Between the laminated yoke of a transformer core and each steel channel that clamps it, something must keep the two from touching, because the core is earthed through one strip only and a second contact would let current circulate. The yoke's outermost packet of sheets is 90 mm high and 1,020 long, and the channel's flat back, 160 high and 1,440 long, faces it 3 away on the same middle. At mid-height two clamping studs in insulating tubes of 21 outside diameter pass through, 232.5 to either side of the middle, and two bare M16 studs pass at 630; the part is squeezed for life in mineral oil at up to 100 C, and 800 are needed a year.

What is needed is a flat insulator that bears steady pressure in hot oil. Pressboard does this: it soaks up the oil and insulates the better for it. It is sheared from 3 mm board, which fills the gap between sheets and channel, and its holes are punched. A laser would char the edges, and carbon there could bridge the 3 mm from sheets to channel and foul the oil.

The height is 160, the same as the channel's back. The outermost packet is only 90 high, so the board stands 35 past it above and below, and no edge of the steel can reach the sheets round it.

The length is 1,180. That is 80 past the packet at each end, yet it stops at 590 from the middle, clear of the bare studs at 630, so these need no holes.

Two holes of 22 let the insulated studs through with 0.5 to spare all round their tubes. The outline is a plain rectangle, alike both ways round, so the same board serves on either side of both yokes.

CAD program (OpenSCAD, mm):

```openscad
// Clamp liner.

$fn = 96;

core_w = 250;
limb_pitch = 465;
clamp_h = 160;
liner_t = 3;
yoke_stud_ys = [-limb_pitch / 2, limb_pitch / 2];
yoke_hole = 22;
w = 2 * limb_pitch + core_w;
h = clamp_h;
t = liner_t;
eps = 0.01;

difference() {
    translate([-w / 2, -h / 2, 0])
        cube([w, h, t]);
    for (x = yoke_stud_ys)
        translate([x, 0, -eps])
            cylinder(d = yoke_hole, h = t + 2 * eps);
}
```
